Each of the machine's three support legs is a hydraulic cylinder hung in a folded steel channel. This pin joins the two.

The channel is 100 mm wide outside, with 6 mm walls and reamed 30 mm holes in line. Folding lets its width stray by a few tenths. The cylinder's eye is 87 mm wide between the walls, with a 30.1 mm bore. The pin lies level and hardly turns.

At relief pressure the cylinder puts 56 kN on it, square to its axis. It has to stay put under vibration, yet come out from one side on site when a cylinder is changed. Expect mud and washing water. 180 a year.

Bending governs. If the eye loads the pin evenly over 87 mm and the walls support it 94 mm apart, the middle sees about 0.71 kN m, or 270 MPa on a 30 mm round. Mild steel would yield, so the pin is 42CrMo4. Shear is small: 28 kN / 705 mm² = 40 MPa.

It starts as bright bar. The shank is ground to 29.95 mm, a close sliding fit in the reamed holes. Mud and washing water would rust bare steel tight there, so the pin is coated all over with waterproof grease whenever it is fitted, at the works and on site.

A snap ring at each end holds it, so it needs no head and can be drawn out from either side on the right and rear legs. On the left leg the edge of the operator's tread stands 35 mm off the pin's outer end, so there it only comes out inward, once its outer ring is off. The rings' grooves are 28.6 mm in diameter and 1.6 wide. The grooves start 0.5 mm outside the channel's nominal faces, which absorbs its stray width. The ends stand 5 mm beyond the channel, 110 mm in all, and leave 2.9 mm of metal outside each groove. A 0.8 mm chamfer leads the pin in.

CAD program (FreeCAD, mm):

```python
"""Leg pin."""

import FreeCAD as App
import Part
from FreeCAD import Vector

PIN_PLAY = 0.05  # ground pins in reamed holes and lined bushes
END_PLAY = 0.5  # beside rollers, eyes and shimmed pads
CLIP = {16: (15.2, 1, 2.2), 20: (19, 1.2, 2.4), 25: (23.9, 1.2, 2.6), 30: (28.6, 1.5, 3.3)}  # snap rings in DIN 471 grooves: groove, thickness, width
PIN_END = 5  # beyond the lugs
LEG_PIN = 30
CHANNEL_W = 100
POST_W = 70


def ring_play(grip):
    """Beside each ring of a pin: lugs are welded against a spacer, but a tube's width strays."""
    return 0.2 if grip < POST_W else END_PLAY


def pin(d, grip):
    """A ground pin with a ring groove outside each lug."""
    groove, thick, _ = CLIP[d]
    shank, seat = d - PIN_PLAY, grip / 2 + ring_play(grip)
    end, width = grip / 2 + PIN_END, thick + 0.1
    body = Part.makeCylinder(shank / 2, 2 * end, Vector(0, 0, -end))
    body = body.makeChamfer(0.8, [e for e in body.Edges if isinstance(e.Curve, Part.Circle)])
    for z in (seat, -seat - width):
        ring = Part.makeCylinder(d / 2 + 1, width, Vector(0, 0, z))
        ring = ring.cut(Part.makeCylinder(groove / 2, width, Vector(0, 0, z)))
        body = body.cut(ring)
    return body


result = pin(LEG_PIN, CHANNEL_W)  # fitted with waterproof grease all over, or it would rust tight
Part.show(result)
```
